Cables run through the hollow roll drive of a robot's forearm, and something must keep them off the fast parts inside. That is this piece. It turns with the forearm, ±190°.

Measure from the front face of the drive's output, backward. The output has a recess 76 mm across and 3 mm deep, then a 52 mm bore to 22 mm. The forearm is screwed against that face and has a 70 mm bore. From 26 to 226 mm the drive's input and pulley spin round the piece at up to 2,500 rpm; their narrowest bore is 52 mm. A fixed cover with a 51 mm hole stands from 239 to 242 mm. A V-ring for a 50 mm shaft sits on the piece and seals against the cover's inner face.

The cables need 45 mm of clear bore and slide as they twist. Nothing may need grease. Yearly need: 300.

The cables rub along this piece as they twist, so it is acetal, which slides dry and is kind to cable jackets. It is turned from 80 mm tube with a 40 mm bore, which is first opened to 46 mm; the outside is then turned with the tailstock's support, because the piece is long and thin.

The V-ring fixes the outside at 50 mm, which leaves a 2 mm wall. That gives 1 mm of clearance all round to the narrowest spinning bore and 0.5 mm to the cover's hole.

At the front a flange, 75.9 mm across and 3 mm thick, fills the output's recess. The forearm's 70 mm bore is smaller, so screwing on the forearm traps the flange and no screws are needed. Behind it, a 51.9 mm length centres the tube in the output's 52 mm bore. Its 0.1 mm of play over 19 mm would alone let the back end lean by over 1 mm, so it is the flange, held flat in its recess, that keeps the long tube straight. The flange must not be thicker than the recess is deep, and at most 0.05 mm thinner: that is a lean of 0.16 mm at the back end.

The tube is 244 mm long and ends 2 mm behind the cover, so the cables leave it clear of the cover's edge. A square edge at either end of the bore would chafe the jackets as the cables twist and slide, so both edges are rounded: 2 mm at the flange and 1 mm at the back, where the wall is only 2 mm.

The part in build123d (millimetres):

```python
"""J4 sleeve: the cable sleeve in the roll drive. The front face of the drive's output is at z = -134, and +z points backward."""

from math import acos, atan2, cos, degrees, hypot, pi, radians, sin, tan
from typing import NamedTuple
from build123d import *

TOP = Plane.XY
CUT = Mode.SUBTRACT
TAP_DRILL = {3: 2.5, 4: 3.3, 5: 4.2, 6: 5, 8: 6.8, 10: 8.5, 12: 10.2}


class Seat(NamedTuple):
    """A round machined seat; cored is the diameter that is open before it is cut."""
    d: float
    top: float
    floor: float
    frame: Plane = TOP
    cored: float = 0
    at: tuple = (0, 0)
    fit: bool = False


class Flat(NamedTuple):
    """A machined face or pocket inside an outline."""
    outline: list
    top: float
    floor: float
    frame: Plane = TOP


def polar(r, angle, at=(0, 0)):
    return (at[0] + r * cos(radians(angle)), at[1] + r * sin(radians(angle)))


def arcs(outline, inset=0):
    """Start, middle and end of each arc of an outline, and its radius."""
    normals = [atan2(b[1] - a[1], b[0] - a[0]) - acos((a[2] - b[2]) / hypot(b[0] - a[0], b[1] - a[1])) for a, b in zip(outline, outline[1:] + outline[:1])]
    found = []
    for k, (u, v, r) in enumerate(outline):
        sweep = (normals[k] - normals[k - 1]) % (2 * pi) - 2 * pi * (r < 0)
        found.append((*(polar(r - inset, degrees(normals[k - 1] + f * sweep), (u, v)) for f in (0, 0.5, 1)), r - inset))
    return found


def sketch(outline, inset=0):
    bends = arcs(outline, inset)
    with BuildSketch() as shape:
        with BuildLine():
            for (start, middle, end, r), following in zip(bends, bends[1:] + bends[:1]):
                if r:
                    ThreePointArc(start, middle, end)
                Line(end, following[0])
        make_face()
    return shape.face()


def polygon(points):
    with BuildSketch() as shape:
        with BuildLine():
            Polyline(*points, close=True)
        make_face()
    return shape.face()


def spin(frame, face, mode=Mode.ADD):
    """Revolves a half section (radius, level) about the frame's axis."""
    revolve(frame.location * (Plane.XZ * face), Axis(frame.origin, frame.z_dir), mode=mode)


def steps(*rows, lead=0.5, inside=False):
    """The contour (radius, level) of rising steps (diameter, from, to), with a lead-in on every outer corner."""
    points, out = [], -1 if inside else 1
    for k, (d, a, b) in enumerate(rows):
        low, high = (n < 0 or n == len(rows) or out * (d - rows[n][0]) > 2.4 * lead for n in (k - 1, k + 1))
        points += [(d / 2 - out * lead, a), (d / 2, a + lead)] if low and lead else [(d / 2, a)]
        points += [(d / 2, b - lead), (d / 2 - out * lead, b)] if high and lead else [(d / 2, b)]
    return points


def turn(outside, inside=None, frame=TOP):
    spin(frame, polygon(outside + (inside or [(0, outside[0][1]), (0, outside[-1][1])])[::-1]))


def machine(*cuts):
    """Takes flats, seats and holes out of the part that is being built."""
    tools = []
    for cut in cuts:
        way, deep = (1 if cut.top > cut.floor else -1), abs(cut.top - cut.floor)
        if isinstance(cut, Flat):
            tools.append(extrude(cut.frame.offset(cut.floor) * sketch(cut.outline), deep + 0.5, dir=cut.frame.z_dir * way, mode=Mode.PRIVATE))
            continue
        r = cut.d / 2
        if isinstance(cut, Seat):
            spots, wall = [cut.at], [(r + 0.7, -0.2), (r, 0.5), (r, deep), (0, deep)] if cut.fit else [(r, -0.5), (r, deep), (0, deep)]
        else:
            core = TAP_DRILL[cut.d] / 2 if cut.thread else r - 0.1 * cut.reamed
            full = cut.thread or cut.reamed * (deep - 1)
            spots, wall = cut.spots, [(cut.sink / 2 + 0.2, -0.2), (r, cut.sink / 2 - r)] if cut.sink else [(r, -0.2)]
            wall += [(r, full), (core, full)] if full else []
            wall += [(core, deep), (0, deep + (0 if cut.flat else core / tan(radians(cut.point / 2))))]
        tool = revolve(Plane.XZ * polygon([(x, -way * z) for x, z in [(0, wall[0][1]), *wall]]), Axis.Z, mode=Mode.PRIVATE)
        tools += [cut.frame.location * Pos(u, v, cut.top) * tool for u, v in spots]
    add(tools, mode=CUT)


BARREL_FACE = -112
J4_OUTPUT = -134
BELT_CASE_FACE = 104


def plain(d, a, b):
    return [(d / 2, a), (d / 2, b)]


def turned(contours, *cuts):
    with BuildPart() as part:
        turn(*contours)
        if cuts:
            machine(*cuts)
    return part.part


J4_SLEEVE = steps((75.9, J4_OUTPUT, J4_OUTPUT + 3), (51.9, J4_OUTPUT + 3, BARREL_FACE), (50, BARREL_FACE, BELT_CASE_FACE + 6)), plain(46, J4_OUTPUT, BELT_CASE_FACE + 6)

with BuildPart() as sleeve:
    add(turned(J4_SLEEVE))
    for end, radius in ((0, 2), (-1, 1)):  # the cables rub over both ends of the bore
        fillet(sleeve.faces().sort_by(Axis.Z)[end].inner_wires()[0].edges(), radius)

result = sleeve.part
```
